Wheel and output shaft of a servo, in one. Axis z; z = 0 is the foot of the lower bearing.

- Lower bearing, 7 x 14 x 3.5: its inner ring sits on a fixed post, and you carry the outer ring.
- Upper bearing, 6 x 10 x 3, from z 8.8, then a 6 x 1 O-ring in a 7.65 mm gland up to z 13.0.
- Pinion: 13 teeth, module 0.4, 20 degrees, shift 0.55, 11.2 mm away, z 1.7 to 6.1. Ratio 3.23. On its axis turns a wheel of 7.76 mm radius, z 6.1 to 8.5.
- Sensor blade: 3 mm wide, 1.5 over its sprung flats, up to z 5.8.
- Arm: 25-tooth spline, 5.9 mm, M3 x 6 screw, shaft end at z 17.8.

The case leaves 18.2 mm across. Torque is 3.43 N m at a stall, with 146 N sideways at the shaft end. You must lift off the post by hand, and the cover with its bearing must lift off you. Our finest hob is module 0.3. We need 100,000 a year.

The spline's teeth are about module 0.22, too fine for our hobs, so at this volume I metal injection mould the blank in 420 stainless with the spline, skirt and sensor slot in it. The 42 wheel teeth are then hobbed, the part hardened and its seats ground.

The lower bearing presses into a 13.99 mm pocket that reaches up inside the 4 mm wide wheel, which saves height. The skirt round it is 15.6 mm across, just under the tooth roots at 15.8, so the hob runs out freely.

The 6.5 mm collar clears the neighbouring wheel by 0.2 mm and stops 0.15 mm below the upper bearing. The journal is 5.99 mm, a slip fit; a 20 degree ramp leads seal and bearing onto it from the spline. The 1.42 mm slot pinches the sensor blade, so there is no play.

Torsion at the spline's root, over the M3 thread, is 3,430 / 23.3 = 147 MPa.

The model, in CadQuery:

```python
"""Output gear. z = 0 is the end of the skirt."""

import math
import cadquery as cq

LEAD_IN = 0.3
OUTPUT_SPACING = 11.2
STAGE_4 = (0.4, 13, 42, OUTPUT_SPACING, 0.55, 0.02)
PRESSURE_ANGLE = 20
FACE_GAP = 0.5
WHEEL_1_Z = 23.1
WHEEL_1_T = 1
WHEEL_2_Z = WHEEL_1_Z + WHEEL_1_T + FACE_GAP
WHEEL_2_T = 1.3
PINION_3_Z = WHEEL_2_Z + WHEEL_2_T + FACE_GAP
OUTPUT_Z, OUTPUT_WHEEL_T, OUTPUT_TOP = 24.7, 4, 42.5
SKIRT_D, SKIRT_H = 15.6, PINION_3_Z - OUTPUT_Z  # under the teeth; it takes the lower bearing down to the foot of the post
LOWER_BEARING, UPPER_BEARING, UPPER_BEARING_Z = (7, 14, 3.5, 0.8, 0.6), (6, 10, 3, 0.45, 0.1), 33.5
STEEL_PRESS = 0.01
JOURNAL_PLAY = 0.01
POCKET_BORE = LOWER_BEARING[1] - STEEL_PRESS
JOURNAL_D = UPPER_BEARING[0] - JOURNAL_PLAY
COLLAR_D, COLLAR_TOP = 6.5, UPPER_BEARING_Z - 0.15  # the shaft's end play
JOURNAL_TOP, RAMP_ANGLE = 37.5, 20  # the spline's grooves run out on a ramp, which leads seal and bearing onto the journal
RELIEF_D, RELIEF_H = 12.4, 0.3  # clears the lower bearing's inner ring
BLADE_W, BLADE_PINCH = 1.5, 0.08  # the potentiometer's blade over its flats, and how far the slot springs it together
SLOT_L, SLOT_W, SLOT_H, SLOT_R = 3.2, BLADE_W - BLADE_PINCH, 2.3, 0.2  # takes the potentiometer's blade
MARK_X, MARK_D, MARK_H = -5.8, 1, 0.2  # a dimple in line with the slot, by which the gear is set on the blade
SPLINE_D, SPLINE_TEETH, SPLINE_CHAMFER = 5.9, 25, 0.4  # 25T servo spline
SPLINE_MODULE, SPLINE_ANGLE, SPLINE_SHIFT = 0.22, 30, 0.4
HORN_THREAD, HORN_PITCH, HORN_THREAD_L, HORN_DRILL_L, HORN_SINK_D = 3, 0.5, 6.5, 7.5, 4  # for the M3 x 6 horn screw


def level(z):
    return cq.Workplane("XY", origin=(0, 0, z))


def polar(r, degrees):
    return r * math.cos(math.radians(degrees)), r * math.sin(math.radians(degrees))


def involute(angle):
    return math.tan(angle) - angle


def wheel_of(stage):
    """The wheel takes the rest of the shift that the centre distance asks for, and all the backlash."""
    module, pinion_teeth, teeth, centres, shift, thinning = stage
    alpha, mean_teeth = math.radians(PRESSURE_ANGLE), (pinion_teeth + teeth) / 2
    working = math.acos(module * mean_teeth * math.cos(alpha) / centres)
    return module, teeth, round((involute(working) - involute(alpha)) * mean_teeth / math.tan(alpha) - shift, 2), thinning


def tip_radius(gear):
    module, teeth, shift, _ = gear
    return module * (teeth / 2 + 1 + shift)


def root_radius(gear):
    return tip_radius(gear) - 2.25 * gear[0]


def half_tooth(r, gear, angle=PRESSURE_ANGLE):
    """Half the angle that an involute tooth spans at radius r, in degrees."""
    module, teeth, shift, thinning = gear
    alpha = math.radians(angle)
    roll = math.acos(min(module * teeth / 2 * math.cos(alpha) / r, 1))
    at_pitch = (math.pi / 2 + 2 * shift * math.tan(alpha) - thinning / module) / teeth
    return math.degrees(at_pitch + involute(alpha) - involute(roll))


def gear_outline(plane, gear, angle=PRESSURE_ANGLE):
    """An involute spur gear with a tooth on +x."""
    module, teeth, tip, root = *gear[:2], tip_radius(gear), root_radius(gear)
    start = max(root, module * teeth / 2 * math.cos(math.radians(angle)))
    flank = [(r, half_tooth(r, gear, angle)) for r in (start, (start + tip) / 2, tip)]
    pitch, foot = 360 / teeth, flank[0][1]
    outline = plane.moveTo(*polar(root, -foot))
    for centre in (k * pitch for k in range(teeth)):
        rising = [polar(r, centre - half) for r, half in flank]
        falling = [polar(r, centre + half) for r, half in reversed(flank)]
        if start > root:
            outline = outline.lineTo(*rising[0])
        outline = (
            outline.threePointArc(rising[1], rising[2])
            .threePointArc(polar(tip, centre), falling[0])
            .threePointArc(falling[1], falling[2])
        )
        if start > root:
            outline = outline.lineTo(*polar(root, centre + foot))
        outline = outline.threePointArc(polar(root, centre + pitch / 2), polar(root, centre + pitch - foot))
    return outline.close()


def turned(*points):
    """A half section (r, z), revolved about z."""
    return cq.Workplane("XZ").polyline(points).close().revolve(360, (0, 0, 0), (0, 1, 0))


SPLINE = (SPLINE_MODULE, SPLINE_TEETH, SPLINE_SHIFT, 0)

length, wheel_top, seat_z, spline_z = OUTPUT_TOP - OUTPUT_Z, SKIRT_H + OUTPUT_WHEEL_T, COLLAR_TOP - OUTPUT_Z, JOURNAL_TOP - OUTPUT_Z
journal_r, pocket_r, pocket_h, ramp_r = JOURNAL_D / 2, POCKET_BORE / 2, LOWER_BEARING[2], root_radius(SPLINE) - 0.1
ramp_top = spline_z + (journal_r - ramp_r) / math.tan(math.radians(RAMP_ANGLE))

gear = gear_outline(level(spline_z), SPLINE, SPLINE_ANGLE).extrude(length - spline_z)
gear = gear.intersect(turned((0, spline_z), (SPLINE_D / 2, spline_z), (SPLINE_D / 2, length - 2 * SPLINE_CHAMFER),
                             (SPLINE_D / 2 - SPLINE_CHAMFER, length), (0, length)))
gear = gear.union(turned((0, wheel_top), (COLLAR_D / 2, wheel_top), (COLLAR_D / 2, seat_z), (journal_r, seat_z),
                         (journal_r, spline_z), (ramp_r, ramp_top), (0, ramp_top)))
gear = gear.union(gear_outline(level(SKIRT_H), wheel_of(STAGE_4)).extrude(OUTPUT_WHEEL_T))
gear = gear.union(level(0).circle(SKIRT_D / 2).extrude(SKIRT_H))
gear = gear.cut(turned((0, 0), (pocket_r + LEAD_IN, 0), (pocket_r, LEAD_IN), (pocket_r, pocket_h), (RELIEF_D / 2, pocket_h),
                       (RELIEF_D / 2, pocket_h + RELIEF_H), (0, pocket_h + RELIEF_H)))

slot_z = pocket_h + RELIEF_H
gear = gear.cut(level(slot_z).rect(SLOT_L, SLOT_W).extrude(SLOT_H).edges("|Z").fillet(SLOT_R))
slot_mouth = cq.selectors.BoxSelector((-SLOT_L, -SLOT_W, slot_z - 0.1), (SLOT_L, SLOT_W, slot_z + 0.1), boundingbox=True)
gear = gear.edges(slot_mouth).chamfer(LEAD_IN)

gear = gear.cut(cq.Workplane(obj=cq.Solid.makeCone(MARK_D / 2 - MARK_H, MARK_D / 2, MARK_H,
                                                   cq.Vector(MARK_X, 0, wheel_top - MARK_H))))

tap_r, drill_r = HORN_THREAD / 2, (HORN_THREAD - HORN_PITCH) / 2
gear = gear.cut(turned((0, length), (HORN_SINK_D / 2, length), (tap_r, length - HORN_SINK_D / 2 + tap_r), (tap_r, length - HORN_THREAD_L),
                       (drill_r, length - HORN_THREAD_L), (drill_r, length - HORN_DRILL_L),
                       (0, length - HORN_DRILL_L - drill_r * math.tan(math.radians(20)))))

result = gear
```
